A walking toy rolls each foot forward on two rollers and locks them backward with pawls. This is the half of the right foot nearer the other foot. Datum: x inward from the foot's seam, y back, z up from the floor.

- Rollers: 14 mm tyres, 13 mm long overall, centred on the seam at y -17.5 and 24, z 7; 2 mm axles, 24 mm long.
- Pawls: 2.2 mm pivots reaching x 10, at y -9 and 32.5, z 13.2. Their blades lie at x 3.8 to 6.5. They fall by weight and mustn't tip over when the toy is inverted.
- Ankle pin: 3 mm, held by the foot, at y 17, z 29; the leg's boss starts at x 19.5, and the leg's 27 mm ankle disc, on the same axis, at x 21.3.
- Strut: x 0.2 to 9, on a 3 mm pin at y 5, z 29 that reaches x 14; it rises out of the foot.
- Outer half: screw bosses with 4.2 mm noses at (y, z) -24.8, 16.8 and 27, 21.
- The other foot begins beyond x 28.
- 60,000 a year.

All the pins run across the foot, so I split it along the seam and let each half hold one end of every pin. The half is moulded ABS with 1.6 mm walls; the bores lie along the pull.

The sole is at z 1.5, so only the tyres touch the floor. A small skid under the toe comes down to 0.6 mm and catches the toy if it rocks forward.

Cheeks at x 6.7 guide the rollers with 0.2 mm of play. The axle and ankle bores are at pin size, and the pawls' are 0.2 mm larger, because the pawls must drop freely. A rib above each pawl meets its back corner at 14 degrees of lift. Past that, an inverted pawl could fall over and stay off its wheel.

A slot in the top lets the strut out. The ankle boss ends at x 19.3, 0.2 mm short of the leg. Two wells take the screw heads on the hidden side.

The part in build123d (millimetres):

```python
"""Right foot inner."""

import math
from bisect import bisect
from functools import cache
from itertools import accumulate
from build123d import *

def polar(centre, length, angle):
    return (centre[0] + length * math.cos(math.radians(angle)), centre[1] + length * math.sin(math.radians(angle)))


def bearing(start, end):
    return math.degrees(math.atan2(end[1] - start[1], end[0] - start[0]))


def oblong(u0, u1, v0, v1, radius=0):
    return [(u0, v0, radius), (u1, v0, radius), (u1, v1, radius), (u0, v1, radius)]


WALL = 1.6
DRAFT = 1.0
RIB_DRAFT = 0.6
SEAM = 0.2  # the line that shows between two half shells; their bosses touch
FIT = 0.2  # running clearance on a diameter
RELIEF = 0.6  # bands and plates that stand out of a shell
CLEAR_D = 2.5
WELL_D = 5.2
BOSS_D, WELL_BOSS_D = 4.8, 7.6
NOSE_D, NOSE_L = 4.4, 1.0  # each boss has a nose that pilots it in the other half
SEAT = 2.4  # from the seam to the screw's head
ANKLE = (17, 29)
LINK_SPACING = 12
STRUT_FOOT = (ANKLE[0] - LINK_SPACING, ANKLE[1])
STRUT_X = -9
ANKLE_PIN_D = 3
ANKLE_BOSS_X = 19.5
STRUT_PIN_L = 20
STRUT_PIN_X = -14
SOLE_Z = 1.5
TOE_SKID, TOE_SKID_W = [(-33.9, 2.5), (-33.3, 0.6), (-31, 0.6), (-29.5, 2.5)], 8  # catches it when it rocks forward
FOOT = (
    (-1, -34.3, 45.5, -24.3, 24.1, 2.6), (5, -35.7, 47, -25.6, 25.4, 2.6), (10.3, -34.9, 46.3, -25, 24.8, 2.6), (12.3, -33.9, 43.5, -22.6, 22.4, 2.7),
    (14.3, -32.5, 40, -20.7, 20.4, 2.8), (20.5, -26.3, 36, -19.7, 19.4, 2.8), (25, -20.5, 33, -19, 18.7, 2.7), (28.5, -13.5, 31, -18, 17.6, 2.6),
    (33, -4, 28, -16, 15.5, 2.6), (36, 3, 24, -12, 11.5, 2.6))
FOOT_POST = oblong(-12, -2, -6.8, 6.8, 4.8)  # (y, x)
FOOT_POST_Z = 35
INSTEP = [(-31, 20.1), (-19.5, 20.1, 8), (-15, 14.5), (-3.5, 14.5), (-1.5, 19, 8), (4.5, 24.5), (0.5, 28.3), (-10.5, 23.3, 12), (-26, 26.7)]
FOOT_SCREWS = [(-24.8, 16.8, 8), (27, 21, 8)]
TYRE_D = 14
TYRE_W = 6.8
ROLLER_L = 13
AXLE_D = 2
AXLE_L = 24
ROLLERS = [(-17.5, TYRE_D / 2), (24, TYRE_D / 2)]
PAWL_PIVOT, PAWL_PIN_D = (8.5, 6.2), 2.2  # from the roller's axis
PAWL_BACK, PAWL_LIFT = (-5, 1.8), 14  # the corner that meets a rib of the foot, so that the pawl can't fall over


def spot(axes, *values):
    """The point with these values on the axes named, such as "zyx"."""
    return Vector(*(values[axes.index(name)] for name in "xyz"))


def lean(depth, angle=DRAFT):
    return abs(depth) * math.tan(math.radians(angle))


def outline(axes, corners, level=0.0, grow=0.0):
    """A closed wire through corners (u, v, radius) on the first two axes, at level on the third, grown all round."""
    flat = [Vector(c[0], c[1]) for c in corners]
    hand = math.copysign(1, sum(a.cross(b).Z for a, b in zip(flat, flat[1:] + flat[:1])))
    place = lambda p: spot(axes, p.X, p.Y, level)
    turns = []
    for k, corner in enumerate(corners):
        come, go = (flat[k] - flat[k - 1]).normalized(), (flat[(k + 1) % len(flat)] - flat[k]).normalized()
        turn = math.atan2(come.cross(go).Z, come.dot(go))
        out = Vector((come + go).Y, -(come + go).X).normalized() * hand
        side = math.copysign(1, turn * hand)
        tip = flat[k] + out * (grow / math.cos(turn / 2))
        radius = max(corner[2] + grow * side, 0.2) if corner[2:] and corner[2] else 0
        back = radius * abs(math.tan(turn / 2))
        turns.append((tip - come * back, tip - out * (side * radius * (1 / math.cos(turn / 2) - 1)), tip + go * back))
    edges = []
    for (start, middle, end), following in zip(turns, turns[1:] + turns[:1]):
        if (end - start).length > 1e-6:
            edges.append(Edge.make_three_point_arc(place(start), place(middle), place(end)))
        edges.append(Edge.make_line(place(end), place(following[0])))
    return Wire(edges)


def prism(axes, corners, *levels, draft=0.0, grow=0.0):
    """The outline drawn through two or three levels. It has its size at the last level but one, and narrows from there by draft (a negative draft widens it)."""
    return Solid.make_loft([outline(axes, corners, level, grow - lean(level - levels[-2], draft)) for level in levels], ruled=True)


def turned(axes, centre, profile):
    """The profile (radius, level, corner radius) revolved about the third axis, which passes through centre."""
    face = Face(outline(axes[0] + axes[2] + axes[1], [(centre[0] + p[0], *p[1:]) for p in profile], centre[1]))
    axis = Axis(spot(axes, *centre, 0), spot(axes, 0, 0, 1))
    return Solid.revolve(face, 360, axis)


def post(axes, centre, d, start, end, draft=0.0):
    """A round post or hole of diameter d at start, which widens toward end by draft."""
    return turned(axes, centre, [(0, start), (d / 2, start), (d / 2 + lean(end - start, draft), end), (0, end)])


def eased(rows, count):
    """Rows at even steps, on curves that pass through the given ones and never overshoot them."""
    steps = [math.hypot(b[0] - a[0], max(abs(v - u) for u, v in zip(a[1:5], b[1:5]))) for a, b in zip(rows, rows[1:])]
    rates = [[(v - u) / h for u, v in zip(a, b)] for a, b, h in zip(rows, rows[1:], steps)]
    slopes = [rates[0], *([2 * p * q / (p + q) if p * q > 0 else 0 for p, q in zip(a, b)] for a, b in zip(rates, rates[1:])), rates[-1]]
    run, out = [0, *accumulate(steps)], []
    for i in range(count):
        s = run[-1] * i / (count - 1)
        k = min(bisect(run, s), len(steps)) - 1
        t, h = (s - run[k]) / steps[k], steps[k]
        out.append([(1 + 2 * t) * (1 - t) ** 2 * a + t * (1 - t) ** 2 * h * p + t * t * (3 - 2 * t) * b + t * t * (t - 1) * h * q
                    for a, b, p, q in zip(rows[k], rows[k + 1], slopes[k], slopes[k + 1])])
    return out


def section(axes, station, u0, u1, low, high, full_low, full_high, seam):
    """One section of a sculpted body: u0 to u1 wide on the seam, low to high across it. Fullness 2 is an ellipse and 6 nearly square; both halves lean in from the seam."""
    middle, half, edges = (u0 + u1) / 2, (u1 - u0) / 2, []
    for rise, power in ((low - seam, full_low), (high - seam, full_high)):
        slant, fine = min(lean(rise, 2 * DRAFT), 0.6 * half), []
        for k in range(401):
            c, up = math.cos(k * math.pi / 400), math.sin(k * math.pi / 400) ** (2 / power) if 0 < k < 400 else 0
            fine.append(complex(middle + (half - slant * up) * math.copysign(abs(c) ** (2 / power), c), seam + rise * up))
        run = [0, *accumulate(abs(b - a) for a, b in zip(fine, fine[1:]))]
        marks = [(bisect(run, s := run[-1] * k / 12) - 1, s) for k in range(1, 12)]
        points = [fine[0], *(fine[i] + (fine[i + 1] - fine[i]) * (s - run[i]) / (run[i + 1] - run[i]) for i, s in marks), fine[-1]]
        ways = [spot(axes, 0, -slant, way * rise).normalized() * (run[-1] / 12) for way in (1, -1)]
        edges.append(Edge.make_spline([spot(axes, station, p.real, p.imag) for p in points], ways, parameters=list(range(13)), scale=False))
    return Wire(edges)


@cache
def sculpted(axes, rows, inset=0.0, open_start=False):
    """A smooth body lofted along the first axis through rows (station, u0, u1, low, high, fullness low, fullness high, seam); the mould opens along the third axis.
    With inset it lies that far inside (a room) or, if negative, outside (a trim)."""
    rows = [(*r[:6], r[6] if r[6:] else r[5], r[7] if r[7:] else 0) for r in rows]
    fine, even = eased(rows, 1500), eased(rows, max(12, 2 * len(rows)))
    first, last = rows[0][0], rows[-1][0]
    start, end = first + (-abs(inset) / 2 if open_start else inset * (1 if inset > 0 else 0.5)), last - inset * (1 if inset > 0 else 0.5)
    sections = []
    for row in even:
        station = start + (row[0] - first) * (end - start) / (last - first)
        if inset:
            near = [(r, math.copysign(math.sqrt(inset ** 2 - (r[0] - station) ** 2), inset)) for r in fine if abs(r[0] - station) < abs(inset)]
            pick = min if inset > 0 else max
            sides = [way * pick(way * r[i] - depth for r, depth in near) for i, way in ((1, -1), (2, 1), (3, -1), (4, 1))]
            row = [station, *sides, *min(near, key=lambda n: abs(n[0][0] - station))[0][5:]]
        sections.append(section(axes, *row))
    body = Solid.make_loft(sections)
    if inset < 0 or any(r[7] for r in rows):
        return body
    return body & prism(axes, oblong(start + 0.02, end - 0.02, -99, 99), -60, 0, 60, draft=DRAFT)  # its flat ends lean too


def pillar(axes, centre, d, reach):
    """A round boss across the seam, which thickens toward both shells."""
    wide = d / 2 + lean(reach, RIB_DRAFT)
    return turned(axes, centre, [(0, -reach), (wide, -reach), (d / 2, 0), (wide, reach), (0, reach)])


def pin_hole(centre, d, start, end):
    """For a cross pin, through two halves: it has its size at both ends, and widens to the seam."""
    return turned("yzx", centre, [(0, start), (d / 2, start), (d / 2 + lean(max(-start, end), RIB_DRAFT), 0), (d / 2, end), (0, end)])


def screw_bosses(axes, screws, way, reach):
    """For each screw a wide boss on the side `way`, which takes its head, and a slim one on the other."""
    flare = lean(reach, RIB_DRAFT)
    return [turned(axes, s[:2], [(0, -way * reach), (BOSS_D / 2 + flare, -way * reach), (BOSS_D / 2, 0), (WELL_BOSS_D / 2, 0),
                                 (WELL_BOSS_D / 2 + flare, way * reach), (0, way * reach)]) for s in screws]


def seam_plane(axes, way):
    return Plane(spot(axes, 0, 0, way * SEAM / 2), z_dir=spot(axes, 0, 0, way))


def wells(axes, screws, way, reach):
    """Socket for the nose, clearance hole and the well for the head."""
    socket = NOSE_D / 2 + 0.05
    return [turned(axes, s[:2], [(0, 0), (socket + 0.3, 0), (socket, way * 0.4), (socket, way * NOSE_L), (CLEAR_D / 2, way * NOSE_L), (CLEAR_D / 2, way * SEAT),
                                 (WELL_D / 2, way * SEAT), (WELL_D / 2 + lean(reach, RIB_DRAFT), way * reach), (0, way * reach)]) for s in screws]


def foot_post(inset):
    """The mock ankle that shows under the leg's lower edge, or the room in it."""
    return prism("yxz", FOOT_POST, 22, 40, grow=-inset) & prism("yzx", oblong(-20, 5, 20, FOOT_POST_Z - inset), -9, 0, 9, draft=DRAFT)


def pawl_pivot(roller):
    return (roller[0] + PAWL_PIVOT[0], roller[1] + PAWL_PIVOT[1])


@cache
def foot_shell():
    cheek = ROLLER_L / 2 + FIT
    pawl_stops = [polar(pawl_pivot(roller), math.hypot(*PAWL_BACK) + 0.05, bearing((0, 0), PAWL_BACK) - PAWL_LIFT) for roller in ROLLERS]
    with BuildPart() as room:
        add(sculpted("zyx", FOOT, WALL))
        add(prism("yzx", oblong(-50, 50, SOLE_Z + WALL, 50), -30, 0, 30, draft=RIB_DRAFT), mode=Mode.INTERSECT)
        add(foot_post(WALL))
        add(screw_bosses("yzx", FOOT_SCREWS, -1, 27), mode=Mode.SUBTRACT)
        # Bosses for the ankle pin, the strut's pin, the rollers and the pawls, and a stop over each pawl
        add(pillar("yzx", ANKLE, 5.8, 22), mode=Mode.SUBTRACT)
        add([post("yzx", STRUT_FOOT, 6, start, end, RIB_DRAFT) for start, end in ((0, 22), (STRUT_X - FIT, -22))], mode=Mode.SUBTRACT)
        for side in (-1, 1):
            add([prism("yzx", oblong(y - 2.2, y + 2.2, 0, z + 2.2, 2), side * cheek, side * 27, draft=-RIB_DRAFT) for y, z in ROLLERS], mode=Mode.SUBTRACT)
            add([post("yzx", pawl_pivot(roller), 4.2, side * cheek, side * 27, RIB_DRAFT) for roller in ROLLERS], mode=Mode.SUBTRACT)
            add([prism("yzx", oblong(y - 0.8, y + 0.8, z, z + 4), side * TYRE_W / 2, side * 27, draft=-RIB_DRAFT) for y, z in pawl_stops], mode=Mode.SUBTRACT)
    with BuildPart() as shell:
        add(sculpted("zyx", FOOT))
        add(sculpted("zyx", FOOT, -RELIEF) & prism("yzx", INSTEP, -30, 0, 30, draft=DRAFT))
        add(prism("yzx", oblong(-50, 50, SOLE_Z, 50), -30, 0, 30, draft=RIB_DRAFT), mode=Mode.INTERSECT)
        add(foot_post(0))
        add(prism("yzx", TOE_SKID, -TOE_SKID_W / 2, 0, TOE_SKID_W / 2, draft=DRAFT))
        add([post("yzx", ANKLE, 6, side * (ANKLE_BOSS_X - FIT), side * 10, DRAFT) for side in (-1, 1)])
        add(room.part, mode=Mode.SUBTRACT)
        add([prism("yzx", oblong(y - 6.6, y + 6.6, 0, SOLE_Z + WALL + 1), -cheek + 0.05, cheek - 0.05) for y, z in ROLLERS], mode=Mode.SUBTRACT)
        add([pin_hole(roller, AXLE_D, -AXLE_L / 2 - 0.3, AXLE_L / 2 + 0.3) for roller in ROLLERS], mode=Mode.SUBTRACT)
        add([pin_hole(pawl_pivot(roller), PAWL_PIN_D + FIT, -cheek - 4, cheek + 4) for roller in ROLLERS], mode=Mode.SUBTRACT)
        add(pin_hole(ANKLE, ANKLE_PIN_D, -ANKLE_BOSS_X, ANKLE_BOSS_X), mode=Mode.SUBTRACT)
        add(pin_hole(STRUT_FOOT, ANKLE_PIN_D, STRUT_PIN_X - 0.3, STRUT_PIN_X + STRUT_PIN_L + 0.3), mode=Mode.SUBTRACT)
    return shell.part


@cache
def make_left_foot_inner():
    y, z = STRUT_FOOT
    with BuildPart() as half:
        add(foot_shell())
        split(bisect_by=seam_plane("yzx", -1))
        add(wells("yzx", FOOT_SCREWS, -1, 28), mode=Mode.SUBTRACT)
        add(prism("yzx", oblong(y - 5.3, y + 4.6, z, z + 12, 1), STRUT_X - FIT + 0.05, 0, draft=-DRAFT), mode=Mode.SUBTRACT)
    return half.part


piece = make_left_foot_inner()

with BuildPart() as twin:
    add(piece)
    mirror(about=Plane.YZ, mode=Mode.REPLACE)

result = twin.part
```
